A mower's rotor has two flat carrier bars, one above the other, with swing blades between their ends. Design the piece that keeps the bars apart at the centre.

The rotor's axis and the lower bar's top face are the datum. Hardened bushes at 190 mm radius hold the bars 6 mm apart at their ends, and the centre must match. A hub pilot of 39.85 mm passes through on the axis. Four M10 bolts on a 76 mm circle clamp the stack under a hub flange 100 mm across, with roughly 27 kN each. The blades' roots swing no nearer than 140 mm to the axis.

The rotor turns at 2,250 rpm with 36 N m, and blades strike stones. It runs in wet grass. One per machine, 600 a year.

The bars must be solid under the bolts, or they would bend together and pinch the blades. One ring does this better than four loose washers, and it cannot be left out or misplaced at a single bolt.

It is a flat disc, laser cut from 6 mm plate, so the plate's own thickness sets the gap and no face needs machining. S355 is ample: four bolts press 108 kN on about 6,200 mm², or 17 MPa.

The outside is 100 mm, the same as the hub's flange, so the clamp force goes straight through the stack. It stays well clear of the blade roots.

The bore is 40 mm and runs on the pilot with 0.15 mm of play, which keeps the ring centred for balance. The four bolt holes are 11 mm, with 6.5 mm of steel outside them. Drive passes by friction between the faces, so the holes need no close fit. The edges are tumbled and the disc is zinc plated.

CAD program (FreeCAD, mm):

```python
"""Carrier spacer."""

import math
import FreeCAD as App
import Part
from FreeCAD import Vector

CLEAR = {4: 4.5, 5: 5.5, 6: 6.6, 8: 9, 10: 11, 12: 13.5}  # clearance holes
HEAVY = 6
HUB_FLANGE = (100, 14)
HUB_BOLTS = 76
ROTOR_BORE = 40


def polar(radius, degrees):
    return radius * math.cos(math.radians(degrees)), radius * math.sin(math.radians(degrees))


def bolt_circle(d):
    return [polar(d / 2, 45 + 90 * k) for k in range(4)]


spacer = Part.makeCylinder(HUB_FLANGE[0] / 2, HEAVY)
spacer = spacer.cut(Part.makeCylinder(ROTOR_BORE / 2, HEAVY + 2, Vector(0, 0, -1)))
for x, y in bolt_circle(HUB_BOLTS):
    spacer = spacer.cut(Part.makeCylinder(CLEAR[10] / 2, HEAVY + 2, Vector(x, y, -1)))

result = spacer
Part.show(result)
```
